- Job: joins a steered crawler's reducer to the rover's rocker beam and houses the input shaft. One design for left and right.
- Datum: reducer's flange face, steering axis; heights upward, mm.
- Reducer: 58 flange, M3 on 52, pilot 40 x 2 high.
- Bearings 6 x 13 x 5 at heights 5 to 10 and 38 to 43. Above them a bevel pair, 21.4 across, centred at 64; the motor's gear comes in from the side with its plate.
- Motor plate: 24 from the axis, at height 64; M3 at ±12 across, ±13 up.
- Beam: flat face 20 from the axis, on either side. M4 at ±18 along, heights 24.4 and 40.4; 4 mm dowels at ±16, height 32.4.
- Angle sensor: face at 82, M3 on 32.
- Two 4 mm stop dowels, radial, height 3.5, 80° either side of the direction away from the motor.
- Load: 65 N m tilting, 28 N m twisting.
- Dust. Eight a year.

Pilot, both bearing seats and the gear space share one axis, so I turn the head from 6061-T6 bar, 58 mm across at the flange. The 40 mm recess is 2.5 mm deep, and the bore opens to 25 mm above the upper bearing.

Above a 7 mm flange, four flats are milled to 40 x 48 mm. They give the beam and the motor plate their faces. They also leave the flange's four M3 heads free: the screws stand 24 mm out, and their heads clear the flat by about 1 mm.

The beam's screws pass right through, and both sides have dowel holes, so the head fits left or right. The dowels, 32 mm apart, take a tilt along the beam: 65 / 0.032 = 2.0 kN each. A tilt across the beam pulls at the screws: the upper two stand 24 mm above the beam's lower edge, which is at height 16.4, so they bear at most 65 / 0.024 / 2 = 1.4 kN each, under half of an M4's usual preload. Four 10 mm holes from below lighten the solid corners. A 5 mm thread in one side gives a key access to the bevel gear's set screw; afterwards an M5x6 set screw, sunk just below the flat, shuts it against dust.

The part in FreeCAD (millimetres):

```python
"""Steering head. It stands on the reducer's flange; the motor comes from +y, and the beam lies on either flat side."""

import math
import FreeCAD as App
import Part
from FreeCAD import Vector

PIVOT_Z = 258
IDLER_D = 76
IDLER_DROP = 74
BAND_T = 1.2
BAND_GAP = 14
MESH_T = 1.2
CLEAT = 10
TRACK_DEPTH = BAND_T + BAND_GAP + MESH_T + CLEAT
DRIVE_Z = TRACK_DEPTH + 0.2 + IDLER_D / 2 + IDLER_DROP  # round an idler a cleat's tip stands 0.2 further out
GEARBOX_TOP = 40
BRACKET_T = 8
UNIT_OUT_D = 40
UNIT_FLANGE_D = 58
UNIT_H = 28
UNIT_BOLTS = 52
CUP_FLOOR = 5
HEAD_W = 40
HEAD_L = 48
HEAD_H = 82
STEER_MOTOR_H = 64
STEER_OUT_Z = DRIVE_Z + GEARBOX_TOP + BRACKET_T + CUP_FLOOR
HEAD_Z = STEER_OUT_Z + UNIT_H
HEAD_BOLTS = tuple((y, z) for y in (-18, 18) for z in (-14, 2))  # from the steering axis and the beam's middle
HEAD_DOWELS, HEAD_FLANGE_T = ((-16, -6), (16, -6)), 7
STOP_DOWEL_ANGLE = 80
STOP_DOWEL_R = 22.5
MOTOR_PLATE_BOLTS = tuple((x, y) for x in (-12, 12) for y in (-13, 13))
MITRE_BACK = 21
SENSOR_BOLTS = 32
CLEAR = {2: 2.4, 2.5: 2.9, 3: 3.4, 4: 4.5, 5: 5.5, 6: 6.6}  # clearance holes, ISO 273 medium
TIGHT = 0.006  # on the radius of a bearing's press seat
DOWEL_GRIP, DOWEL_PLAY = 0.02, 0.05  # a dowel's holes are reamed so much under size where it is pressed, and over size where it locates
X, Y, Z = Vector(1, 0, 0), Vector(0, 1, 0), Vector(0, 0, 1)


def polar(r, degrees):
    return r * math.cos(math.radians(degrees)), r * math.sin(math.radians(degrees))


def ring(d, count, first=0):
    return [polar(d / 2, first + 360 * k / count) for k in range(count)]


def corners(w, h):
    return [(x * w / 2, y * h / 2) for x in (-1, 1) for y in (-1, 1)]


def lathe_face(profile):
    """A half section from (radius, z) corners; a third number chamfers that corner."""
    points = []
    for before, here, after in zip(profile[-1:] + profile[:-1], profile, profile[1:] + profile[:1]):
        corner = Vector(here[0], 0, here[1])
        if len(here) > 2:
            points += [corner + (Vector(p[0], 0, p[1]) - corner).normalize() * here[2] for p in (before, after)]
        else:
            points.append(corner)
    return Part.Face(Part.makePolygon(points + points[:1]))


def holes(mouths, along, d, depth):
    """Holes that start at the mouths and run along a direction."""
    return [Part.makeCylinder(d / 2, depth, Vector(*m), along) for m in mouths]


def radial_holes(d, z, angles, size, depth):
    """Holes towards the axis; they start 1 outside the round face."""
    cylinders = []
    for a in angles:
        cylinders += holes([(*polar(d / 2 + 1, a), z)], Vector(*polar(-1, a), 0), size, depth + 1)
    return cylinders


def level(points, z):
    return [(x, y, z) for x, y in points]


LOWER_SEAT, UPPER_SEAT = 5, STEER_MOTOR_H - MITRE_BACK - 5
HEAD_RECESS = 2.5  # over the reducer's middle
HEAD_BORE = [(UNIT_OUT_D / 2, 0), (UNIT_OUT_D / 2, HEAD_RECESS), (6.5 - TIGHT, HEAD_RECESS, 0.3), (6.5 - TIGHT, LOWER_SEAT + 5), (5.5, LOWER_SEAT + 5),
             (5.5, UPPER_SEAT), (6.5 - TIGHT, UPPER_SEAT), (6.5 - TIGHT, UPPER_SEAT + 5, 0.3), (12.5, UPPER_SEAT + 5), (12.5, HEAD_H)]  # for bearings 686
HEAD_FOOT_BOLTS = [polar(UNIT_BOLTS / 2, a) for a in (22.5, 157.5, 202.5, 337.5)]
HEAD_HOLES, HEAD_HOLE_D, HEAD_HOLE_POINT = corners(26, 12), 10, 3  # drilled to lighten it
STOP_DOWELS = (270 - STOP_DOWEL_ANGLE, 270 + STOP_DOWEL_ANGLE)
MITRE_SET_Z = MITRE_BACK - 4.5

# a round bar, milled to the head's width and length above the flange
head = Part.makeCylinder(UNIT_FLANGE_D / 2, HEAD_H)
stock = UNIT_FLANGE_D + 2
around = Part.makeBox(stock, stock, HEAD_H, Vector(-stock / 2, -stock / 2, HEAD_FLANGE_T))
around = around.cut(Part.makeBox(HEAD_W, HEAD_L, HEAD_H, Vector(-HEAD_W / 2, -HEAD_L / 2, HEAD_FLANGE_T)))
head = head.cut(around)
head = head.cut(lathe_face([(0, 0), *HEAD_BORE, (0, HEAD_H)]).revolve(Vector(0, 0, 0), Z, 360))

cuts = holes(level(HEAD_FOOT_BOLTS, 0), Z, CLEAR[3], HEAD_FLANGE_T)
cuts += holes(level(HEAD_HOLES, 0), Z, HEAD_HOLE_D, UPPER_SEAT)
cuts += [Part.makeCone(HEAD_HOLE_D / 2, 0, HEAD_HOLE_POINT, Vector(*p)) for p in level(HEAD_HOLES, UPPER_SEAT)]
cuts += radial_holes(UNIT_FLANGE_D, HEAD_FLANGE_T / 2, STOP_DOWELS, 4 - DOWEL_GRIP, UNIT_FLANGE_D / 2 - STOP_DOWEL_R + 1)
for s in (-1, 1):
    cuts += holes([(s * HEAD_W / 2, y, PIVOT_Z + z - HEAD_Z) for y, z in HEAD_DOWELS], X * -s, 4 + DOWEL_PLAY, 8)
cuts += holes([(0, HEAD_L / 2, STEER_MOTOR_H)], Y * -1, 23, HEAD_L / 2)
cuts += holes([(x, HEAD_L / 2, STEER_MOTOR_H + z) for x, z in MOTOR_PLATE_BOLTS], Y * -1, 3, 9)
cuts += holes([(HEAD_W / 2, y, PIVOT_Z + z - HEAD_Z) for y, z in HEAD_BOLTS], X * -1, CLEAR[4], HEAD_W)
cuts += holes(level(ring(SENSOR_BOLTS, 2), HEAD_H), Z * -1, 3, 8)
cuts += holes([(HEAD_W / 2, 0, STEER_MOTOR_H - MITRE_SET_Z)], X * -1, 5, 10)  # the way to the gear's set screw
for c in cuts:
    head = head.cut(c)

result = head
Part.show(result)
```
